- Frames and holds the glass over an upward-looking fisheye lens in a robot's nose. Heights are from the seat in the casting.
- Casting: a seat 42 mm across and 2 mm deep, with a 35 mm hole through its middle.
- Over the casting lies a panel, its tape starting at 2 and its top at 4, with a 39 mm hole.
- Glass: a shallow dome, 28 mm across and 4.5 mm high, flat at its foot, hollow 3.3 mm deep.
- Lens: 16 mm across, the edge of its front element at 4, its crown at 5.4. It must see down to 5 degrees above level.
- The lens comes up from below as the cover is lowered, so leave it a few millimetres all round.
- IP66, hosing, knocks from kerbs. 200 a year.

The view sets the top: nothing opaque may stand above the lens's edge, so the ring ends at 4, level with the panel. The glass sits 1 mm deep on a seat at 3. Its hollow then peaks at 6.3, clear of the lens's crown, and the outside stands 3.5 mm proud, so drips run off.

It is a small round part with several steps, so I turn it from 6061 and anodise it black against stray light. The mouth and glass seat are cut from the top, the spigot in a second chucking.

A 34.8 mm spigot centres the ring in the casting, with 0.1 mm round it for sealant. The flange is 41 mm across, wider than the panel's hole, so the panel also keeps the ring from coming out. It is 1.8 mm thick, which keeps it 0.2 mm below the panel's tape. The neck above is 38 mm.

The 23 mm opening leaves the lens 3.5 mm all round. A 0.4 mm chamfer at the mouth makes a groove for sealant round the glass.

The model, in CadQuery:

```python
"""Lens ring. Sealant fills the gaps round its spigot and its flange, and the groove round the glass."""

import cadquery as cq

LEAD_IN = 0.4
PANEL_T = 2
PANE_PLAY = 0.5
PANE_CLEAR = 0.2
LENS_PORT_D = 38
LENS_BORE_D = 35
LENS_SEAT_D = 42
LENS_GLASS_D = 28
LENS_GLASS_SEAT = 3
LENS_CLEAR_D = 23
GLUE = 0.1


def turned(profile):
    """A solid about z from its (radius, z) outline."""
    return cq.Workplane("XZ").polyline(profile).close().revolve(360, (0, 0, 0), (0, 1, 0))


def lens_ring_bore():
    """From the top: the lead-in, the glass's seat, the clear opening."""
    top, r = 2 * PANEL_T, LENS_GLASS_D / 2 + GLUE
    return [(r + LEAD_IN, top), (r, top - LEAD_IN), (r, LENS_GLASS_SEAT), (LENS_CLEAR_D / 2, LENS_GLASS_SEAT), (LENS_CLEAR_D / 2, -PANEL_T)]


seat, spigot, flange = LENS_SEAT_D / 2 - PANE_PLAY, LENS_BORE_D / 2 - GLUE, PANEL_T - PANE_CLEAR

result = turned([(spigot - LEAD_IN, -PANEL_T), (spigot, LEAD_IN - PANEL_T), (spigot, 0), (seat, 0), (seat, flange), (LENS_PORT_D / 2, flange), (LENS_PORT_D / 2, 2 * PANEL_T), *lens_ring_bore()])
```
